Cooling water enters and leaves an extruder's cabinet through two of these pipes, which makes 24 a year. Each screws into a G1/2 port, threaded 15 deep, in the rear face of a manifold, and ends outside the cabinet in a G1/2 male thread for the laboratory's hose. The removable rear panel's outer face is 158 from the manifold's, has a hole 26 across for each pipe, and must draw off over it; the pipe carries about 20 l/min at up to 6 bar.

A pipe that joins two threads and lets a panel slide over it should have nothing wider than its body. I turn it from 304 bar to 24 across, which passes the 26 hole with 1 mm all round and still leaves a shoulder above each 21 mm thread.

The body is 169 long, so the outer thread starts 169 − 158 = 11 outside the panel and the hose's nut turns clear of it. The inner thread is 12 long in a port of 15, so the shoulder meets the manifold before the thread runs out. The outer one is 14 long.

The bore is 14: 333,000 mm³/s / 154 mm² = 2.2 m/s. Each thread ends in an undercut 3 wide, which lets the tool run out. There the wall is thinnest, at 2.2, and 6 bar stresses it by only 0.6 × 7 / 2.2 = 1.9 MPa.

Two flats, 22 across and 10 long, are milled beside the outer shoulder, so that a spanner holds the pipe while the hose's nut is turned. Without them a strap wrench serves only while the panel is off; with the panel on, 11 of smooth body stands out, too little for the strap, and loosening the nut can unscrew the pipe from the manifold. The flats start 11 − 10 = 1 outside the panel, and lie within the 24, so the panel still draws off.

The part in CadQuery (millimetres):

```python
"""Water pipe. G1/2 at both ends."""

import cadquery as cq

GALLERY_D = 14
PIPE_D = 24
PIPE_THREADS = (12, 14)
PIPE_L = 195
PIPE_FACE = PIPE_L - sum(PIPE_THREADS)
G12 = (20.96, 1.814)
LEAD = 0.5
UNDERCUT = (3, 1.3)
FLATS = (22, 10)  # across, and along the pipe


def undercut(diameter, start, size):
    """A run-out for the threading tool, on a shaft along Z."""
    width, depth = size
    return (
        cq.Workplane("XY", origin=(0, 0, start))
        .circle(diameter / 2 + 0.1)
        .circle(diameter / 2 - depth)
        .extrude(width)
    )


# Threaded ends
part = (
    cq.Workplane("XY", origin=(0, 0, -PIPE_THREADS[0]))
    .circle(G12[0] / 2)
    .extrude(PIPE_L)
    .faces("<Z or >Z")
    .edges()
    .chamfer(LEAD)
)
part = part.cut(undercut(G12[0], -UNDERCUT[0], UNDERCUT))
part = part.cut(undercut(G12[0], PIPE_FACE, UNDERCUT))

# Pipe between the shoulders
part = part.union(cq.Workplane("XY").circle(PIPE_D / 2).extrude(PIPE_FACE))

# Spanner flats beside the outer shoulder, outside the panel
flats = (
    cq.Workplane("XY", origin=(0, 0, PIPE_FACE - FLATS[1]))
    .pushPoints([(0, side * (FLATS[0] + PIPE_D) / 2) for side in (-1, 1)])
    .rect(PIPE_D, PIPE_D)
    .extrude(FLATS[1])
)
part = part.cut(flats)

# Bore, as wide as the manifold's gallery
gallery = (
    cq.Workplane("XY", origin=(0, 0, -PIPE_THREADS[0]))
    .circle(GALLERY_D / 2)
    .extrude(PIPE_L)
)

result = part.cut(gallery)
```
